A vehicle's rear deck ends in a tongue that roofs over a laser scanner, and this piece gives the tongue's thin edge some depth and hides the gap above the scanner. Seen from the scanner's axis, the tongue is rounded to 24 mm radius, its straight sides spread by 24° each from the centreline as they run forward, and a sloping panel, which leans forward by 18° from upright as it rises, crosses them 31 mm ahead of the axis at 202 mm above the floor; the tongue's underside is 211.5 up. The scanner's head is 41 mm across and 207 high, its window runs from 186 to 203 and must stay clear up to 201, and 100 sets are built each year for indoor use.

The job is a narrow rim that follows the tongue without touching the scanner or blocking its view. A strip of 1.5 mm DC01, laser-cut and rolled once, does it and welds to a deck of thin steel sheet.

The strip is 9.5 mm high. Its top edge meets the tongue's underside at 211.5 mm and its lower edge stops at 202 mm, 1 mm above the part of the window that must stay clear.

The outside follows the tongue's 24 mm radius, so the seam can be ground flush. That leaves 22.5 mm inside, 2 mm clear of the scanner's head all round. The two straight legs run forward along the tongue and end 30 mm ahead of the axis. Cut square, they stop short of the sloping panel at the lower edge by 0.9 mm outside and 0.3 mm inside. The panel leans away above that, so the strip needs no mitred ends, but a wedge stays open at each end, about 4 mm wide under the tongue.

The model, in build123d:

```python
"""Tail lip. x runs aft from the vehicle's middle, so the scanner's axis is at x = 435; z = 0 is the floor."""

import math
from build123d import *

SKIN = 1.5
NOSE, TAIL = -1, 1
DECK = 213
DECK_V = {NOSE: (311, 372, 32), TAIL: (342, 401, 91)}  # the V: x at the sides, x at its blunt tip, half width of the tip
SCANNER_X = {NOSE: 415, TAIL: 435}
TONGUE_R, TONGUE_ANGLE, LIP_LOW = 24, 24, 202


def sin(angle):
    return math.sin(math.radians(angle))


def tan(angle):
    return math.tan(math.radians(angle))


def level(z):
    return Plane.XY.offset(z)


def outline(plane, corners):
    """A sketch through corners (u, v) or (u, v, radius)."""
    with BuildSketch(plane) as sketch:
        Polygon(*(c[:2] for c in corners), align=None)
        for u, v, radius in (c for c in corners if len(c) == 3):
            fillet(sketch.vertices().sort_by_distance((u, v, 0))[0], radius)
    return sketch.sketch


def strip(plane, line, t):
    """The section of a bent strip. One face follows the line, the metal lies to its left; a corner's third value is its inside radius, else t."""
    points = [Vector(*p[:2]) for p in line]
    normals = [Vector(a.Y - b.Y, b.X - a.X).normalized() for a, b in zip(points, points[1:])]
    face, back = [], []
    for p, given, before, after in zip(points, line, [normals[0], *normals], [*normals, normals[-1]]):
        q = p + (before + after) * (t / (1 + before.dot(after)))
        turn, r = before.cross(after).Z, given[2] if len(given) == 3 else t
        radii = ((), ()) if abs(turn) < 1e-9 else ((r + t,), (r,)) if turn > 0 else ((r,), (r + t,))
        face.append((p.X, p.Y, *radii[0]))
        back.append((q.X, q.Y, *radii[1]))
    return outline(plane, face + back[::-1])


def tongue(end, back):
    """The line round the tongue over a scanner, from x = back on one side to the other."""
    apex = SCANNER_X[end] + TONGUE_R / sin(TONGUE_ANGLE)
    half = (apex - back) * tan(TONGUE_ANGLE)
    return (end * back, -end * half), (end * apex, 0), (end * back, end * half)


end = TAIL

first, apex, last = tongue(end, DECK_V[end][1] + 4)
with BuildPart() as band:
    extrude(strip(level(LIP_LOW), [first, (*apex, TONGUE_R - SKIN), last], SKIN), DECK - SKIN - LIP_LOW)

result = band.part
```
